- Roofs the bay of a cleaning robot's dust and water box, and keeps both off the electronics above. 60,000 a year.
- Datum: tops of two screw posts (2.9 mm screws) at x = 50 and -32, y = 0; y runs rearward.
- The bay's walls end at the same height: side walls at x = ±73.1 to ±74.5, back to y = 93, the one at +x with a gap from y = 14 to 57; front wall at y = 3.7 to 5.1.
- The box slides in from behind. Its top is at 0.3 mm, with a lid up to 2.0. Its catch rises from y = 98. Full, it weighs about 0.5 kg, and may lift by half a millimetre at most.
- Two ribs of the deck press down at 4.4 mm height, x = ±70, y = 33 to 69.
- Two hooks 8 mm wide reach down to 2.7 mm at (±48, 75).
- A reed switch, 14 × 3 × 3 mm, lies along x at (-63.5, 19.4), above a magnet in the box.

The cover is a shallow tray turned upside down, 149.4 mm wide, which stands on the bay's walls. Its rear stays open for the box and ends at y = 93.4, ahead of the catch.

The roof is 1.8 mm thick, from 2.6 to 4.4 mm, so the box's lid passes 0.6 mm below it. Its upper face meets the deck's ribs, which hold the rear half down. Two screws through ears at the front are then enough.

Under the roof, a rib along each side comes down to 0.4 mm above the box and keeps it from lifting. Two windows of 14 × 8 mm let the hooks through. On top, two low ribs 3.1 mm apart take the reed switch, to be bonded in.

ABS is stiff enough for this and resists damp. All features face up or down, so a two-plate mould makes it, gated at a side wall.

The part in build123d (millimetres):

```python
"""Bay cover. Roofs the cartridge's bay and carries the reed switch. The cartridge is the dust and water box.

Drawn as fitted, from the robot's origin: the tops of the screw posts, the brief's datum, lie at y = 46.6, z = 66; x is the same.
"""

import math
from build123d import *

WALL = 2
RIB = 1.5
DRAFT = 1
RIB_DRAFT = 0.5
CLEAR = 3.3
HOOKS = [(20, -114, -1), (-20, -114, -1), (104, -80, -1), (-108, -78, -1), (48, 122, 1), (-48, 122, 1), (120, 58, 1), (-120, 58, 1)]  # x, y, way of the barb
BAY_X, BAY_Y, BAY_TOP, BAY_WALL, BAY_LINTEL = 72.6, 52.2, 66, 2.4, 68.6
BOX_X = 72.3
BOX_Y = 52.5
BOX_TOP = 64.5
LID_T = 1.8
MAGNET = (-58, 66)
REED = (MAGNET[0] - 5.5, MAGNET[1])  # the magnet lies under one blade, so that its field runs along the reed
COVER_END = 140
COVER_T = 1.8
COVER_SCREWS = [(50, 46.6), (-32, 46.6)]


def polar(r, angle, at=(0, 0)):
    return at[0] + r * math.cos(math.radians(angle)), at[1] + r * math.sin(math.radians(angle))


def heading(a, b):
    return math.degrees(math.atan2(b[1] - a[1], b[0] - a[0]))


def outline(*points):
    """A sketch through the points; a point in a list is one that an arc passes on its way to the next."""
    edges, last, via = [], points[0], None
    for p in (*points[1:], points[0]):
        if isinstance(p, list):
            via = tuple(p)
            continue
        edges.append(Edge.make_three_point_arc(last, via, p) if via else Edge.make_line(last, p))
        last, via = p, None
    return Face(Wire(edges))


def rect(x0, x1, y0, y1, r=0):
    (x0, x1), (y0, y1) = sorted((x0, x1)), sorted((y0, y1))
    face = outline((x0, y0), (x1, y0), (x1, y1), (x0, y1))
    return face.fillet_2d(r, face.vertices()) if r else face


def hull(circles, grow=0):
    """The outline stretched round circles (centre, radius)."""
    order = []
    for a in range(360):
        c = max(circles, key=lambda c: c[1] + c[0][0] * math.cos(math.radians(a)) + c[0][1] * math.sin(math.radians(a)))
        if not order or c != order[-1]:
            order.append(c)
    if order[0] == order[-1]:
        order.pop()
    ways = [heading(a, b) - math.degrees(math.acos((ra - rb) / math.dist(a, b))) for (a, ra), (b, rb) in zip(order, order[1:] + order[:1])]
    points = []
    for (c, r), a, b in zip(order, ways[-1:] + ways, ways):
        points += [polar(r + grow, a, c), list(polar(r + grow, a + (b - a) % 360 / 2, c)), polar(r + grow, b, c)]
    return outline(*points)


def set_at(sketch, at=(0, 0), angle=0):
    return sketch.moved(Location((*at, 0), (0, 0, angle)))


def pad(sketches, root, tip, draft=DRAFT, on=Plane.XY, mode=Mode.ADD):
    """Extrudes sketches from root to tip, narrowing by the draft."""
    prisms = []
    for sketch in sketches if isinstance(sketches, list) else [sketches]:
        up = sketch.normal_at().Z > 0
        turn = Rotation(0 if up else 180, 0, 0)
        prism = extrude(sketch.moved(turn), amount=abs(tip - root), taper=draft, clean=False, mode=Mode.PRIVATE).solid().moved(turn)
        prisms.append((prism if up == (tip > root) else prism.mirror(Plane.XY)).moved(on.offset(root).location))
    add(prisms, mode=mode)


def pocket(sketches, mouth, floor, draft=DRAFT, on=Plane.XY):
    return pad(sketches, mouth, floor, draft, on, Mode.SUBTRACT)


def posts(points, d, root, tip, draft=RIB_DRAFT, on=Plane.XY, mode=Mode.ADD):
    """Round posts, d across at the tip."""
    wide = d / 2 + abs(tip - root) * math.tan(math.radians(draft))
    seats = [Plane(on.from_local_coords((*p, root)), x_dir=on.x_dir, z_dir=on.z_dir * (1 if tip > root else -1)) for p in points]
    add([Solid.make_cone(wide, d / 2, abs(tip - root), s) if draft else Solid.make_cylinder(d / 2, abs(tip - root), s) for s in seats], mode=mode)


def holes(points, d, mouth, floor, draft=0, on=Plane.XY):
    """Round holes, d across at the floor."""
    posts(points, d, mouth, floor, draft, on, Mode.SUBTRACT)


def flipped(sketches):
    """The sketches and their twins on the other side of the robot."""
    return [f for s in sketches for f in (s, s.moved(Rotation(0, 180, 0)))]


x, y, top = BAY_X + BAY_WALL - 0.3, BAY_Y - BAY_WALL + 0.4, BAY_LINTEL + COVER_T
with BuildPart() as cover:
    pad(rect(-x, x, y, COVER_END), BAY_TOP, top)
    pocket(rect(1.7 - x, x - 1.7, y + 1.7, COVER_END + 1), BAY_TOP, BAY_LINTEL)
    pad([hull([(p, 3.8), ((p[0], y - 1), 2.4)]) for p in COVER_SCREWS], BAY_TOP, BAY_TOP + WALL, 0)
    pad(flipped([rect(BOX_X - 2, BOX_X - 2 + RIB, BOX_Y + 4, COVER_END - 4)]), BAY_LINTEL, BOX_TOP + LID_T + 0.4, 0)  # hold the cartridge down
    pad([set_at(rect(-6, 6, s * 1.55, s * 2.9), REED) for s in (1, -1)], top, top + 2, 0)
    pocket([rect(hx - 7, hx + 7, hy - 5, hy + 3, 1) for hx, hy, _ in HOOKS[4:6]], BAY_LINTEL, top, 0)
    holes(COVER_SCREWS, CLEAR, BAY_TOP, BAY_TOP + WALL)

result = cover.part
```
